This part closes the back of a robot's upright, behind a 27 inch display. x is from the centre line, y from the wheel axis rearward, z from the floor.

- Side pillars: inner faces at x = ±199, rear faces at y = 62. The shoulder cover begins at z = 1,008.
- The display's frame ends at y = −25, with its lower edge at z = 346.
- Mounting plate: rear face at y = 19, M4 threads at x = ±160, z = 422, 700 and 975. Electronics on it reach y = 49.
- Two loudspeakers sound downward at x = ±88, y = 34, z = 355, each through a 74 × 20 mm mouth and a 6 mm foam ring.
- A 60 mm fan at x = −115, z = 915; about 40 W of heat inside.
- Access to a computer at z = 790, closed by a 190 × 130 × 2 mm plate with two 2.9 × 9.5 mm thread-forming screws 174 mm apart, which must be easy to lift out.
- 2,000 a year.

Pillars and shoulder cover already close the sides and top, so the cover needs only a back and a floor. It is one ABS moulding with 3 mm walls, flush with the pillars at y = 62 and with a gap of 0.3 mm to its neighbours at the front. Its sides taper slightly to leave the mould.

Six tapered wells, 16 mm wide at their feet, reach from the back down to the mounting plate. They take M4 screws and support the large flat wall.

Four fields of eight slots, 70 × 4 mm, let air through low and high, one of them behind the fan. Ten slots under each loudspeaker pass the sound; they face down, so the tool needs one slide. The floor there presses the foam ring.

The hatch lies in a 2 mm recess round a 158 × 98 mm opening. A 9 mm deep finger dish under its lower edge lets it be lifted out.

The part in CadQuery (millimetres):

```python
"""Rear cover."""

import math
import cadquery as cq

WALL, THIN, SEAM, DRAFT = 3, 2.5, 0.3, 1  # large shells, small shells, gap between covers, degrees
CLEAR = {3: 3.4, 4: 4.5, 5: 5.5, 6: 6.6}  # ISO 273 medium
PILOT = 2.3
BOSS = 6
HEIGHT = 1320
PILLAR_IN = 199
BACK_Y = 62
BEZEL_Z = 346
ARCH_Z = 1008
REAR_COVER_WELLS = [(x, z) for x in (-160, 160) for z in (422, 700, 975)]
HATCH_W, HATCH_H, HATCH_Z, HATCH_PITCH = 190, 130, 790, 174
FINGER_AT, FINGER_D, FINGER_DEEP = (0, HATCH_Z - HATCH_H / 2 - 4), 24, 9  # a dish under the hatch's edge
VENTS = [(s * x, z) for x, z in ((110, 480), (115, 915)) for s in (-1, 1)]
SHEET_T = 2
POST_Y = -3
POST_L = 40
POST_FRONT, POST_BACK = POST_Y - POST_L / 2, POST_Y + POST_L / 2
RAIL_Y, CARRIER_Y = POST_FRONT - SHEET_T, POST_BACK + SHEET_T
SPEAKER_XS = (-88, 88)
SPEAKER_Z = 355
SPEAKER_T = 30
SPEAKER_MOUTH = (74, 20)
SIDES = (-1, 1)


def tan(degrees):
    return math.tan(math.radians(degrees))


def upright(y, z=0):
    """Workplane with x and z as its axes; its normal points to the front."""
    return cq.Workplane("XZ", origin=(0, y, z))


def holes(y, points, diameter, depth):
    """Holes that reach depth to both sides of the plane."""
    return upright(y).pushPoints(points).circle(diameter / 2).extrude(depth, both=True)


def cones(y, points, diameter, height, draft=DRAFT):
    """Drafted posts that stand on the plane with their small end and widen to the back."""
    cone = cq.Solid.makeCone(
        diameter / 2, diameter / 2 + height * tan(draft), height, cq.Vector(0, 0, 0), cq.Vector(0, 0, -1)
    )
    return upright(y).pushPoints(points).eachpoint(lambda loc: cone.moved(loc), True)


def hatch_block(y, depth, inset=0):
    """The hatch's outline, extruded from y to the front."""
    return (
        upright(y, HATCH_Z)
        .rect(HATCH_W - 2 * inset, HATCH_H - 2 * inset)
        .extrude(depth)
        .edges("|Y")
        .fillet(20 - inset)
    )


def rear_body(w=0):
    front, reach = RAIL_Y + SEAM - bool(w), BACK_Y - RAIL_Y
    return (
        cq.Workplane("YZ")
        .polyline([
            (front, BEZEL_Z + w),
            (BACK_Y - w, BEZEL_Z + w + reach * tan(DRAFT)),
            (BACK_Y - w, ARCH_Z - SEAM + w),
            (front, ARCH_Z - SEAM + w),
        ])
        .close()
        .extrude(PILLAR_IN + w, both=True)
        .edges("|X").edges(">Y").edges("<Z")
        .fillet(12 - w)
    )


def sound_slots():
    """The loudspeakers' grilles in the rear cover's underside."""
    depth = SPEAKER_Z - 3 - BEZEL_Z
    spread = 2 * depth * tan(DRAFT)
    centres = [(x + 7.6 * (i - 4.5), CARRIER_Y + SPEAKER_T / 2) for x in SPEAKER_XS for i in range(10)]
    return (
        cq.Workplane("XY", origin=(0, 0, BEZEL_Z))
        .pushPoints(centres)
        .slot2D(SPEAKER_MOUTH[1] - 1 + spread, 4 + spread, 90)
        .extrude(depth, taper=DRAFT)
    )


half = PILLAR_IN - SEAM
sides = (
    cq.Workplane("XY")
    .polyline([(half, RAIL_Y), (half - 0.9, BACK_Y + 1), (-half + 0.9, BACK_Y + 1), (-half, RAIL_Y)])
    .close()
    .extrude(HEIGHT)
)
part = rear_body().cut(rear_body(WALL)).intersect(sides)

# hatch seat, opening and screw bosses
part = (
    part.union(hatch_block(BACK_Y - WALL, SHEET_T, -WALL))
    .cut(hatch_block(BACK_Y, SHEET_T, -SEAM))
    .cut(hatch_block(BACK_Y, 2 * WALL, 16))
)
screws = [(s * HATCH_PITCH / 2, HATCH_Z) for s in SIDES]
part = part.union(cones(BACK_Y - 11, screws, BOSS, 7)).cut(holes(BACK_Y, screws, PILOT, 12))

# cups that reach from the cover's outside to the carrier, each with a screw hole in its floor
well_h = BACK_Y - CARRIER_Y
part = (
    part.union(cones(CARRIER_Y, REAR_COVER_WELLS, 16, well_h - 1))
    .cut(cones(CARRIER_Y + THIN, REAR_COVER_WELLS, 16 - 4, well_h))
    .cut(holes(CARRIER_Y, REAR_COVER_WELLS, CLEAR[4], WALL))
)

# vents
vent_slots = [(x, z + 8 * (i - 3.5)) for x, z in VENTS for i in range(8)]
part = part.cut(upright(BACK_Y).pushPoints(vent_slots).slot2D(70, 4).extrude(WALL))

# finger dish
part = (
    part.union(cones(BACK_Y - FINGER_DEEP - THIN, [FINGER_AT], FINGER_D + 2 * THIN, FINGER_DEEP))
    .cut(cones(BACK_Y - FINGER_DEEP, [FINGER_AT], FINGER_D, FINGER_DEEP + 1))
)

part = part.cut(sound_slots())

result = part
```
